- Joins a drone's arm tube to the fork on which the arm folds.
- Datum: the fork's mounting face on the arm's axis; x outward, z along the hinge.
- Fork: slot 19.2 high with its floor at x 68, butt face at x 94, 33 across, cut away on the side to which the arm folds. Hinge at x 80 on two 6 mm stub pins, one from above and one from below.
- Bushes for them: 8 outside, 4 long, with a 12 × 1 flange.
- A lock sleeve, 33.4 bore, pulls inward with a lip of 30 bore at x 98. Unlocked, it slides outward over this piece.
- Tube: 25 × 0.8, from x 98 outward; it must neither turn nor pull out.
- Three leads and a plug, about 16 × 8, pass through.
- Load: 60 N along z at x 530. Dust, spray.
- Four per aircraft, 2,000 a year.

The lip and the butt face must clamp something solid between them, so the heart of this part is a collar, 33 mm across and 4 thick, from x 94 to 98. If it is clamped hard enough, the thrust passes from face to face instead of through the pins.

Outboard is the tube's socket: 25.1 mm bore, 32 deep and 28 outside, so the sleeve's lip slides over it. At its root 60 × 0.432 = 26 N m makes about 34 MPa. The tube is bonded in, and a 3 mm cross pin secures it, 7 mm off the axis to leave the middle to the leads.

Inboard is a tongue 17 mm high, which with two bush flanges makes 19 in the 19.2 slot. It is split into two 4 mm leaves with 9 mm between them, and the same opening runs on through the collar for the plug. The tongue's rounded end stops 1.5 mm short of the slot's floor.

Turned and then milled from 6061-T6, it needs no tooling beyond a drill jig.

CAD program (CadQuery, mm):

```python
"""Knuckle. A tube socket with a collar and a twin tongue; the leads and their plug pass between its leaves."""

import cadquery as cq

TUBE_SEAT = 25.1
TUBE_PIN, PIN_OFFSET = 3, 7  # spring pins clock the tubes; they cross off the axis, so that leads and plugs pass
LEAD_IN = 0.6  # chamfer at the mouth of a socket
FORK_D = 33
HINGE_AT = 80
BUTT_AT = 94
TONGUE_H = 17
TONGUE_GAP = 9
TONGUE_R = 10.5
BUSH = (8, 4, 12, 1)
KNUCKLE_STOP, KNUCKLE_PIN, KNUCKLE_END, KNUCKLE_NOSE = 98, 121, 130, 28

KNUCKLE_PROFILE = [
    (BUTT_AT, 0),
    (BUTT_AT, FORK_D / 2),
    (KNUCKLE_STOP, FORK_D / 2),
    (KNUCKLE_STOP, KNUCKLE_NOSE / 2),
    (KNUCKLE_END - 0.3, KNUCKLE_NOSE / 2),
    (KNUCKLE_END, KNUCKLE_NOSE / 2 - 0.3),
    (KNUCKLE_END, TUBE_SEAT / 2 + LEAD_IN),
    (KNUCKLE_END - LEAD_IN, TUBE_SEAT / 2),
    (KNUCKLE_STOP, TUBE_SEAT / 2),
    (KNUCKLE_STOP, 0),
]

barrel = cq.Workplane("XY").polyline(KNUCKLE_PROFILE).close().revolve(360, (0, 0, 0), (1, 0, 0))

tongue = (
    cq.Workplane("XY", origin=(HINGE_AT - TONGUE_R, 0, 0))
    .box(BUTT_AT - HINGE_AT + TONGUE_R, 2 * TONGUE_R, TONGUE_H, centered=(False, True, True))
    .edges("|Z and <X")
    .fillet(TONGUE_R - 0.5)
)

gap = cq.Workplane("XY", origin=(BUTT_AT - 2 * FORK_D, 0, 0)).box(
    2 * FORK_D, 2 * FORK_D, TONGUE_GAP, centered=(False, True, True)
)

window = (
    cq.Workplane("XY", origin=(BUTT_AT, 0, 0))
    .box(KNUCKLE_STOP - BUTT_AT, 2 * TONGUE_R, TONGUE_GAP, centered=(False, True, True))
    .edges("|X")
    .fillet(3.2)
)

hinge_hole = cq.Workplane("XY", origin=(HINGE_AT, 0, 0)).circle(BUSH[0] / 2).extrude(TONGUE_H, both=True)

pin_hole = (
    cq.Workplane("XZ", origin=(KNUCKLE_PIN, 0, -PIN_OFFSET))
    .circle(TUBE_PIN / 2)
    .extrude(FORK_D / 2, both=True)
)

result = barrel.union(tongue).cut(gap).cut(window).cut(hinge_hole).cut(pin_hole)
```
